- Job: the bare circuit board of an adapter that plugs an M.2 SSD into a server slot. Design its outline and holes; the copper is laid out separately.
- Datum: x from the left edge, y from the plugging tip, in mm.
- Slot: takes a card 31.5 wide, 1.57 thick and at most 111.49 long.
- Host connector: takes a tab 18.3 wide, centred at x = 11.23, no wider for at least 6 from the tip. The tab is pushed in blind, by hand.
- Tray screws, M2: at (2.5, 12.95), (2.5, 107.19), (29, 8.95) and (29, 106.19). Each has a copper ring of 4, but of 3.6 at (29, 8.95); all four rings must stay 0.3 from any cut edge.
- SSD socket: pegs of 1.5 at (10, 21.95) and 1.0 at (30, 21.95).
- SSD support: a 2.85 spigot, fitted at x = 20 and y = 50.2, 62.2, 80.2 or 100.2.
- Surroundings: moving air at up to about 50 °C.
- 10,000 a year.

The connector and slot fix the width, thickness and tab, so the choices left are the lead-in, the corners, the fits and the length.

FR-4 laminate insulates, stands soldering and can be drilled and routed in panels.

The tab is 6.8 long. A router leaves round inside corners, here 0.6, so the rounding starts 6.2 from the tip, against the 6 needed. For blind plugging, the tip's corners are cut by 0.5 and both faces are bevelled at 30° over 0.6, which leaves a lip 0.88 thick.

The tray holes are 2.2, to clear M2. The support holes are 3.0, which gives the spigot 0.075 all round, close enough to locate the SSD's tail. The peg holes are 1.6 and 1.1, each 0.1 over its peg; their different sizes keep the socket from going on backwards.

The last ring ends at y = 109.19. I stop the card at 109.7, which leaves 0.5 of board beyond it.

The ring at (29, 8.95) sets the shoulders beside the tab. It ends at y = 7.15, so shoulders at y = 7 would leave it only 0.15 of the 0.3 it needs. At y = 6.8 they leave 0.35. Inside corners of 0.8 would then start their rounding at 6.0, with nothing to spare, which is why they are 0.6.

The model, in CadQuery:

```python
"""Board."""

from math import radians, tan
import cadquery as cq

CARD_W = 31.5
CARD_L = 109.7  # ends 2.5 past its last hole, 1.8 short of the slot's 111.49
CARD_T = 1.57
CORNER_HOLES = [(2.5, 12.95), (2.5, 107.19), (29, 8.95), (29, 106.19)]
CORNER_HOLE_D = 2.2  # clears M2 (ISO 273 fine)
TAB_X, TAB_W, TAB_L = 11.23, 18.3, 6.8  # shoulders 0.35 short of the ring at (29, 8.95)
TAB_ROOT_R, TAB_CHAMFER = 0.6, 0.5
BEVEL_ANGLE, BEVEL_DEPTH = 30, 0.6
SSD_X = 20
SEAT_Y = 20.2
SSD_LENGTHS = (30, 42, 60, 80)
STANDOFF_HOLES = [(SSD_X, SEAT_Y + length) for length in SSD_LENGTHS]
STANDOFF_HOLE_D = 3
PEGS, PEG_Y = [(-10, 1.6), (10, 1.1)], 1.75  # x and hole


def card_outline():
    left, right = TAB_X - TAB_W / 2, TAB_X + TAB_W / 2
    return (
        cq.Workplane("XY")
        .moveTo(left + TAB_CHAMFER, 0)
        .lineTo(right - TAB_CHAMFER, 0)
        .lineTo(right, TAB_CHAMFER)
        .lineTo(right, TAB_L - TAB_ROOT_R)
        .tangentArcPoint((right + TAB_ROOT_R, TAB_L), relative=False)
        .lineTo(CARD_W, TAB_L)
        .lineTo(CARD_W, CARD_L)
        .lineTo(0, CARD_L)
        .lineTo(0, TAB_L)
        .lineTo(left - TAB_ROOT_R, TAB_L)
        .tangentArcPoint((left, TAB_L - TAB_ROOT_R), relative=False)
        .lineTo(left, TAB_CHAMFER)
        .close()
    )


def holes(points, diameter):
    return cq.Workplane("XY").pushPoints(points).circle(diameter / 2).extrude(CARD_T)


board = card_outline().extrude(CARD_T)

drop = BEVEL_DEPTH * tan(radians(BEVEL_ANGLE))
bevels = (
    cq.Workplane("YZ")
    .polyline([(0, 0), (BEVEL_DEPTH, 0), (0, drop)])
    .close()
    .polyline([(0, CARD_T), (0, CARD_T - drop), (BEVEL_DEPTH, CARD_T)])
    .close()
    .extrude(CARD_W)
)
board = board.cut(bevels)

board = board.cut(holes(CORNER_HOLES, CORNER_HOLE_D))
board = board.cut(holes(STANDOFF_HOLES, STANDOFF_HOLE_D))
for x, d in PEGS:
    board = board.cut(holes([(SSD_X + x, SEAT_Y + PEG_Y)], d))

result = board
```
